A drawer's latch and ejector are assembled as a unit on one bracket. Coordinates in mm: x from the middle, y back from the case's front, z up from the counter.
- Case back: inner face y 348.8; M3 screws x ±36, z 43.
- Two levers, undersides z 33.5, turn on studs with 4 mm tails at (-10.5, 310) and (7.4, 334). Their tips meet at (7.9, 310) and must stay level. The first lever's tail must stop at (-25.4, 322.4).
- Solenoid: underside z 30.5, M3 screws from below at (51.8, 310.1) and (59.2, 334.6), adjustable ±1 along a line 22 degrees from x.
- Switch: same level, M2 screws from above at (-22.3, 337.8) and (-12.8, 337.8).
- Ejection spring, 25 outside, 22 inside, 26 N: axis x -60, z 50. Its guide pin, 4 mm tail, seats at y 344.3.
- The drawer's plate comes back to y 290.8 and pulls the levers forward with 126 N.
- 50,000 a year.

The places lie in two planes, one level and one upright, so the bracket is an angle: 1.52 mm DC01 from a progressive die, tumbled and zinc-plated. The shelf is 152 mm wide with its top at z 30.5, where solenoid and switch sit directly.

The levers run 3 mm higher, on pads pressed up from the shelf. The studs' riveted tails disappear into the hollows beneath. A third pad under the meeting tips keeps both levers from sagging out of plane. A lanced tab stops the first lever's tail.

The solenoid's holes are slots with 2 mm of adjustment. M2 gets 3.8 turns in this gauge, so the switch's holes are tapped in the die.

The upright leg ends at z 50, except where it rises to 66.5 behind the spring. A pad there, 3 mm high and 21 mm across at its root, seats the guide pin and centres the spring's 22 mm bore. The shelf's front edge is 2 mm behind the plate's furthest normal reach.

The part in CadQuery (millimetres):

```python
"""Latch bracket."""

from math import radians, sin
import cadquery as cq

T_BASE = 1.21
T_PLATE = 1.52
T_STRIKER = 2.28
DEPTH = 350
M3_CLEAR = 3.4
OVERTRAVEL = 1.5
SLAM = OVERTRAVEL + 2  # in a slam the drawer's plate can run this far back from its shut place before it meets the shelf's edge
DRAWER_REAR = 287
SHELF_Z, SHELF_X, SHELF_Y, PAD_D, PAD_H = 30.5, 76, DRAWER_REAR + T_STRIKER + SLAM, 9, 3
LEG_Y, LEG_TOP, LEG_SCREW_X, LEG_SCREW_Z = DEPTH - T_BASE - T_PLATE, 50, 36, 43
CATCH_AT = (-10.5, DRAWER_REAR + 23)
CATCH_R = 19
CATCH_TURN = 45
CATCH_TAIL = 17.5
TAIL_R = 2.5
ENGAGE = 2.2
PAWL_L = 24
PAWL_AT = (CATCH_AT[0] + CATCH_R - ENGAGE / 2, CATCH_AT[1] + PAWL_L)
NOSE_PAD_AT = (PAWL_AT[0] + 0.5, CATCH_AT[1])  # tooth and nose both lie on this pad, which keeps them in one plane
PAWL_PIN = (17.5, -PAWL_L)
STUD_TAIL = 4
HOLE_PLAY = 0.2
SOLENOID = (40, 29, 24)
SOLENOID_HOLES = [(-8, -10), (8, 10)]
SOLENOID_TURN, SOLENOID_REACH, SETTING = 22, 33, 2  # it pulls nearly square to the pawl's arm, and is set in slots on the bench, before the latch goes in
PLUNGER_AT = (PAWL_AT[0] + PAWL_PIN[0], PAWL_AT[1] + PAWL_PIN[1], SHELF_Z + SOLENOID[2] / 2)
SOLENOID_PLACE = cq.Location((*PLUNGER_AT[:2], SHELF_Z), (0, 0, 1), SOLENOID_TURN) * cq.Location((SOLENOID_REACH, 0, 0))
SWITCH_HOLES = [(-4.75, 2), (4.75, 2)]
SWITCH_HINGE = (-8, -5.6)
SWITCH_LEVER_T = 0.4
SWITCH_PIVOT = (CATCH_AT[0] - 15, CATCH_AT[1] + CATCH_TAIL + TAIL_R + SWITCH_LEVER_T / 2)
SWITCH_AT = (SWITCH_PIVOT[0] - SWITCH_HINGE[0], SWITCH_PIVOT[1] - SWITCH_HINGE[1], SHELF_Z)
EJECT_X = -60
EJECT_Z = 50
EJECT_PAD_D = 15
EJECT_SPRING = (1.5, 25, 18, 175)
CATCH_STOP_AT = (CATCH_AT[0] - CATCH_TAIL * sin(radians(CATCH_TURN)) - TAIL_R - T_PLATE / 2, CATCH_AT[1] + 14.5)
CATCH_STOP = (6, 6.5)
SOLENOID_SCREWS = [(SOLENOID_PLACE * cq.Location((*at, 0))).toTuple()[0][:2] for at in SOLENOID_HOLES]
SWITCH_SCREWS = [(SWITCH_AT[0] + x, SWITCH_AT[1] + y) for x, y in SWITCH_HOLES]


def facing(y):
    """The upright plane at y, with x to the right and z up; its normal points to the front."""
    return cq.Workplane("XZ", origin=(0, y, 0))


def emboss(body, plane, d, h, t, hole=0):
    """A round pad, raised h above the sheet's face at the plane's origin."""
    under = plane.toWorldCoords((0, 0, -t))
    body = body.union(cq.Solid.makeCone(d / 2 + h, d / 2, h, plane.origin, plane.zDir))
    body = body.cut(cq.Solid.makeCone(d / 2 + h, d / 2, h, under, plane.zDir))
    if hole:
        start = plane.toWorldCoords((0, 0, -h - t))
        body = body.cut(cq.Solid.makeCylinder(hole / 2, 2 * (h + t), start, plane.zDir))
    return body


# bent sheet, 1 mm inside radius
bracket = (
    cq.Workplane("YZ", origin=(-SHELF_X, 0, 0))
    .polyline([
        (SHELF_Y, SHELF_Z - T_PLATE),
        (LEG_Y + T_PLATE, SHELF_Z - T_PLATE),
        (LEG_Y + T_PLATE, LEG_TOP),
        (LEG_Y, LEG_TOP),
        (LEG_Y, SHELF_Z),
        (SHELF_Y, SHELF_Z),
    ])
    .close()
    .extrude(2 * SHELF_X)
    .edges(cq.selectors.NearestToPointSelector((0, LEG_Y, SHELF_Z)))
    .fillet(1)
    .edges(cq.selectors.NearestToPointSelector((0, LEG_Y + T_PLATE, SHELF_Z - T_PLATE)))
    .fillet(1 + T_PLATE)
    .edges("(|Z and <Y) or (|Y and >Z and >X)")
    .fillet(3)
)

# seat of the ejection spring
seat = (
    facing(LEG_Y)
    .center(EJECT_X, EJECT_Z)
    .rect(2 * (SHELF_X + EJECT_X), EJECT_SPRING[1] + 8)
    .extrude(-T_PLATE)
    .edges("|Y")
    .fillet(3)
)
bracket = bracket.union(seat)
bracket = emboss(
    bracket, facing(LEG_Y).center(EJECT_X, EJECT_Z).plane, EJECT_PAD_D, PAD_H, T_PLATE, STUD_TAIL + HOLE_PLAY
)

# catch stop: a tab stood up from the shelf, with its window toward -x
stop_w, stop_l = CATCH_STOP
window = cq.Workplane("XY").box(stop_l, stop_w, T_PLATE).translate(
    (CATCH_STOP_AT[0] - stop_l / 2, CATCH_STOP_AT[1], SHELF_Z - T_PLATE / 2)
)
tab = cq.Workplane("XY").box(T_PLATE, stop_w, stop_l).translate(
    (*CATCH_STOP_AT, SHELF_Z - T_PLATE / 2 + stop_l / 2)
)
bracket = bracket.cut(window).union(tab)

for at in (CATCH_AT, PAWL_AT):
    bracket = emboss(
        bracket, cq.Plane.named("XY", (*at, SHELF_Z)), PAD_D, PAD_H, T_PLATE, STUD_TAIL + HOLE_PLAY
    )
bracket = emboss(bracket, cq.Plane.named("XY", (*NOSE_PAD_AT, SHELF_Z)), PAD_D, PAD_H, T_PLATE)

shelf = cq.Workplane("XY", origin=(0, 0, SHELF_Z))
solenoid_slots = (
    shelf.pushPoints(SOLENOID_SCREWS)
    .slot2D(SETTING + M3_CLEAR, M3_CLEAR, SOLENOID_TURN)
    .extrude(-T_PLATE)
)
switch_holes = shelf.pushPoints(SWITCH_SCREWS).circle(1).extrude(-T_PLATE)  # tapped M2
leg_holes = (
    facing(LEG_Y)
    .pushPoints([(-LEG_SCREW_X, LEG_SCREW_Z), (LEG_SCREW_X, LEG_SCREW_Z)])
    .circle(M3_CLEAR / 2)
    .extrude(-2)
)

result = bracket.cut(solenoid_slots).cut(switch_holes).cut(leg_holes)
```
